Main blade for a pocket tool, 50,000 a year, opened by the thumb through 180°.

Datum: pivot axis, blade folded; x along the handle, y to the palm, z from the blade's wall-side face. The pivot is 4.95 mm.

Folded: a cover lies at z = 2.74, a palm flange at y = 7.3 and a spacer at x = 85.5. The back may stand out to y = -10.5. A sprung 2 mm ball presses on the wall side at (7.5, -2.1) and should hold the blade shut.

Open, in the same handle axes: the blade stops on a flange end at x = -3.5, y = 7.3 to 8.5, whose bend to the wall (face at z = -0.3) has a 1.8 mm inner radius. A lock leaf then springs out from the wall. Its nose bears at y = -2.2 to -4.2 and is ground for an 8° ramp that starts 5.0 mm from the axis at z = 0.

It must hold 50 N on the back at 70 mm. Wet use.

The blade must hold an edge and resist rust, so it is 420 stainless at 55 HRC, blanked from 2.28 mm strip. That leaves 0.46 mm under the cover. The pivot hole is shaved to 5.0 mm, because play there uses up the lock's travel.

The tip lies at 83.3 mm, 2.2 mm short of the spacer. The edge reaches y = 6.4 at most and clears the palm flange. The flanks are ground at 7° and the edge at 18° a side. A thumb slot 22 mm long opens it.

The heel has a flat at x = 3.5 that meets the stop after half a turn. Behind the pivot an 8° ramp is ground right across the tang. The load there is 50 x 70 / 3 = 1.2 kN, so ramp and nose must lie flat on each other. A 50° chamfer on the wall side clears the flange's bend. The ball's dimple lies 0.1 mm off its centre, which pulls the blade shut.

CAD program (CadQuery, mm):

```python
"""Knife."""

from math import degrees, radians, tan
import cadquery as cq

LONG_T = 2.28
BORE = 5
HALF_W = 8.5
STOP_X = 3.5
LOCK_FACE, RAMP_FOOT, RAMP_ANGLE = 5.4, 5, 8  # the face as blanked, and the ramp that is ground right across it
LEAF_Y = (-4.2, 0)
BALL_AT = (7.5, sum(LEAF_Y) / 2)
DIMPLE_D, DIMPLE_DEPTH, DIMPLE_AT = 1.2, 0.4, (BALL_AT[0], BALL_AT[1] - 0.1)  # its seat in the tang lies off centre, so that it pulls the tool shut
TANG_R = 6.9
CHAMFER_R, CHAMFER_ANGLE, CHAMFER_ARC, CHAMFER_END = 6.3, 50, 200, 11  # on the face toward the wall, a chamfer clears the bend of the stop flange
LONG_TANG = [(9, 7.15, 1.2), (-2.85, 7.05, 6.9), (-LOCK_FACE, 4.7, 0.4), (-LOCK_FACE, -4.3, 0.5), (-3.2, -TANG_R, 6.5), (0.5, -TANG_R, 3), (STOP_X, -6, 0.3), (STOP_X, -HALF_W - 0.2, 0.3)]  # from the palm side round the locking face to the heel's flat, which meets the stop
KNIFE_EDGE = [(11.6, 6.2), (50, 5.3), (83.3, 1.2)]
KNIFE_SPINE = [(24.5, -9.6, 40), (49.5, -8.2, 60), (77, -7.8, 6)]
CHOIL = [(11.6, 6.2), (10.4, 4.4, 0.8), (9.3, 5.5, 1)]
THUMB_SLOT = [(11.5, -6.1, 0.9), (24.7, -6.7, 3), (32.7, -5.1, 1.3), (32.7, -2.3, 1.3), (15.2, -1.9, 2), (10.3, -5, 0.7)]
KNIFE_GRINDS = [(0.15, 7), (0, 18)]  # height at the edge and angle: the flank, then the edge itself
SPINE_BEVEL, SPINE_CHAMFER = [(5, -8.9), (24.5, -9.6), (49.5, -8.3), (77, -7.9)], 0.5
SWEDGE, SLOT_CHAMFER = [(76, -8.6), (83.6, 1.2)], 0.4


def rounded(corners):
    """A face through the corners, with their radii."""
    points = [c[:2] for c in corners]
    face = cq.Sketch().polygon([*points, points[0]])
    for x, y, radius in (c for c in corners if len(c) == 3):
        face = face.reset().vertices(cq.selectors.NearestToPointSelector((x, y, 0))).fillet(radius)
    return face.reset()


def bevel(start, end, z, angle, reach=12):
    """What a wheel takes from a straight edge: the metal lies to its left and rises from z; a negative angle is the underside."""
    along, slope, side = cq.Vector(*end) - cq.Vector(*start), tan(radians(angle)), 1 if angle > 0 else -1
    return (
        cq.Workplane(cq.Plane((*start, z), xDir=(-along.y, along.x, 0), normal=along))
        .polyline([(-2, -2 * slope), (reach, reach * slope), (reach, reach * slope + side * 5), (-2, reach * slope + side * 5)])
        .close()
        .extrude(along.Length)
    )


def lock_ramp(z=0, side=-1):
    """The ramp on a long tool's locking face; z is its face toward the wall, which lies below (side -1) or above (1)."""
    return (-LOCK_FACE, TANG_R), (-LOCK_FACE, -TANG_R), z - side * (LOCK_FACE - RAMP_FOOT) / tan(radians(RAMP_ANGLE)), side * (90 - RAMP_ANGLE)


def blank(corners, thickness, grinds=(), windows=(), bore=BORE):
    """A blanked tool on z = 0, with its pivot hole, windows and ground bevels."""
    tool = cq.Workplane("XY").placeSketch(rounded(corners).circle(bore / 2, mode="s")).extrude(thickness)
    for window in windows:
        tool = tool.cut(cq.Workplane("XY").placeSketch(rounded(window)).extrude(thickness))
    for grind in grinds:
        tool = tool.cut(bevel(*grind))
    return tool


def long_tool(corners, thickness, grinds=(), windows=(), side=-1):
    """A long tool with its lock ramp, chamfer and detent dimple on the face toward the wall: below (side -1) or above (1)."""
    z = thickness * (side > 0)
    dimple = cq.Workplane(cq.Plane((*DIMPLE_AT, z), normal=(0, 0, side))).circle(DIMPLE_D / 2).extrude(-DIMPLE_DEPTH)
    section = [(CHAMFER_R, z), (CHAMFER_R + 1.5, z), (CHAMFER_R + 1.5, z - side * 1.5 * tan(radians(CHAMFER_ANGLE)))]
    return (
        blank(corners, thickness, [lock_ramp(z, side), *grinds], windows)
        .cut(dimple)
        .cut(cq.Workplane("YZ").polyline(section).close().revolve(CHAMFER_ARC, (0, 0, 0), (0, 1, 0)))
        .cut(cq.Workplane("YZ").polyline(section).close().extrude(CHAMFER_END))
    )


def knife_arc():
    return cq.Edge.makeThreePointArc(*[cq.Vector(*point) for point in KNIFE_EDGE])


def knife_line():
    edge = knife_arc()
    belly = edge.positionAt(0.5) + (edge.positionAt(0.5) - (edge.positionAt(0) + edge.positionAt(1)) * 0.5)
    return [*LONG_TANG, *KNIFE_SPINE, (*KNIFE_EDGE[-1], 0.1), (belly.x, belly.y, 0.9 * edge.radius()), *CHOIL]


SPINE_GRINDS = [(start, end, z, angle) for start, end in [*zip(SPINE_BEVEL, SPINE_BEVEL[1:]), SWEDGE] for z, angle in ((LONG_T - SPINE_CHAMFER, 45), (SPINE_CHAMFER, -45))]

edge = knife_arc()
centre, radius = edge.arcCenter(), edge.radius()
heel = edge.positionAt(0) - centre

knife = long_tool(knife_line(), LONG_T, SPINE_GRINDS, [THUMB_SLOT])
slot = max(knife.faces(">Z").val().innerWires(), key=lambda wire: wire.Length())
knife = knife.newObject(slot.Edges()).chamfer(SLOT_CHAMFER)

grind_plane = cq.Plane(centre + cq.Vector(0, 0, LONG_T / 2), xDir=heel, normal=cq.Vector(heel.y, -heel.x, 0))
for height, angle in KNIFE_GRINDS:
    slope = tan(radians(angle))
    for side in (1, -1):
        knife = knife.cut(
            cq.Workplane(grind_plane)
            .polyline([(radius - x, side * z) for x, z in ((-1, height - slope), (10, height + 10 * slope), (10, 5), (-1, 5))])
            .close()
            .revolve(degrees(edge.Length() / radius) + 1, (0, 0, 0), (0, -1, 0))
        )

result = knife
```
